- Lifts a quarter of a 120 g toy quadcopter; turns clockwise seen from above.
- Datum: top of the motor's cap, z = 0, on the shaft's axis.
- Shaft: plain, 1.0 mm across, tip at z = 5. The propeller must stay on by itself, yet come off for repair, and must not rub the cap.
- Thrust: 34 gf in hover, 55 gf at full power.
- Motor: 1.9 mN·m rated, 3 mN·m peak, up to 28,500 rpm.
- Nearest cage rib 37.4 mm from the axis; the next rotor's axis 85 mm away.
- Blades will hit ribs, and sometimes fingers.
- 200,000 a year.

Blades that strike ribs should flex, so the propeller is PP, injection moulded in a two-plate mould drawn along the shaft.

At 63.5 mm across it leaves 5.7 mm to the nearest rib. Two blades with 25 mm pitch are estimated to hover at 22,000 rpm and 1.85 mN·m, just inside the motor's rating. The chord is widest, 9.8 mm, between radius 14 and 20. Edges are 0.3 mm thick. Each blade weighs about 0.17 g, so at 28,500 rpm it pulls 25 N on some 4.5 mm² at the root, or 5 to 6 MPa.

The hub is 6.2 mm across and 7.9 high. Its bore is 1.1 mm with three flats on a 0.9 mm circle, which bite the shaft by 0.05 mm each. That needs less exact moulding than a full round press fit. The bore is 4.5 mm deep, so the shaft bottoms with the hub 0.5 mm clear of the cap.

The part in build123d (millimetres):

```python
"""Clockwise propeller. Here z = 0 is the hub's underside, 0.5 above the top of the motor's cap.
Only HUB_Z and CAP_TOP_Z are heights in the aircraft, whose zero lies 1 above the cap."""

import math
from build123d import *

DRAFT = 1
LEAN = math.tan(math.radians(DRAFT))
LEAD_IN = 0.3
SHAFT_OUT = 5
HUB_Z, HUB_D, HUB_H, HUB_TIP_D, HUB_HOLE_D = -0.5, 6.2, 7.9, 2.6, 1.5
HUB_BORE_D, HUB_GRIP_D, HUB_WEB = 1.1, 0.9, 1  # three flats in the bore bite the shaft, which bottoms on the web
PROP_D = 63.5  # 2.5 inch
PROP_PITCH, BLADE_Z, BLADE_EDGE, BLADE_ANGLE_MAX = 25, 2.3, 0.3, 28
BLADE = [(2, 3.8, 1.5), (5, 5, 1.4), (9, 7.8, 1.2), (14, 9.8, 1.1), (20, 9.8, 1.05), (25, 8.2, 1), (29, 6, 0.9), (PROP_D / 2, 3, 0.8)]  # radius, chord, thickness
CAP_TOP_Z = -1
PLAY = 0.1


def blade_plane(radius, hand):
    """The plane of a blade's section: x along the chord toward the leading edge, y toward the upper face."""
    angle = math.radians(min(math.degrees(math.atan(PROP_PITCH / (2 * math.pi * radius))), BLADE_ANGLE_MAX))
    return Plane((radius, 0, BLADE_Z), x_dir=(0, hand * math.cos(angle), math.sin(angle)), z_dir=(hand, 0, 0))


hand = -1

with BuildPart() as blade:
    for radius, chord, thick in BLADE:
        with BuildSketch(blade_plane(radius, hand)):
            with BuildLine():
                c, e = chord / 2, BLADE_EDGE / 2
                Polyline((-c, e), (-c, -e), (c, -e), (c, e))
                Spline((c, e), (0.3 * c, thick - e), (-c, e))
            make_face()
    loft()
with BuildPart() as prop:
    with BuildSketch(Plane.YZ):
        with BuildLine():
            shoulder, depth = (HUB_D / 2 - 0.05, HUB_H / 2 + 0.3), CAP_TOP_Z + SHAFT_OUT - HUB_Z
            Polyline((HUB_TIP_D / 2, HUB_H), (HUB_HOLE_D / 2, HUB_H), (HUB_HOLE_D / 2 - 0.05, depth + HUB_WEB), (0, depth + HUB_WEB), (0, 2 * LEAD_IN),
                     (HUB_GRIP_D / 2 - PLAY, 2 * LEAD_IN), (HUB_BORE_D / 2 + LEAD_IN, 0), (HUB_D / 2, 0), (HUB_D / 2, BLADE_Z), shoulder)
            TangentArc(shoulder, (HUB_TIP_D / 2, HUB_H), tangent=(-LEAN, 1))
        make_face()
    revolve(axis=Axis.Z)
    with BuildSketch():
        Circle(HUB_BORE_D / 2)
        RegularPolygon(HUB_GRIP_D / 2, 3, major_radius=False, mode=Mode.INTERSECT)
    extrude(amount=depth, mode=Mode.SUBTRACT)
    with PolarLocations(0, 2):
        add(blade.part)

result = prop.part
```
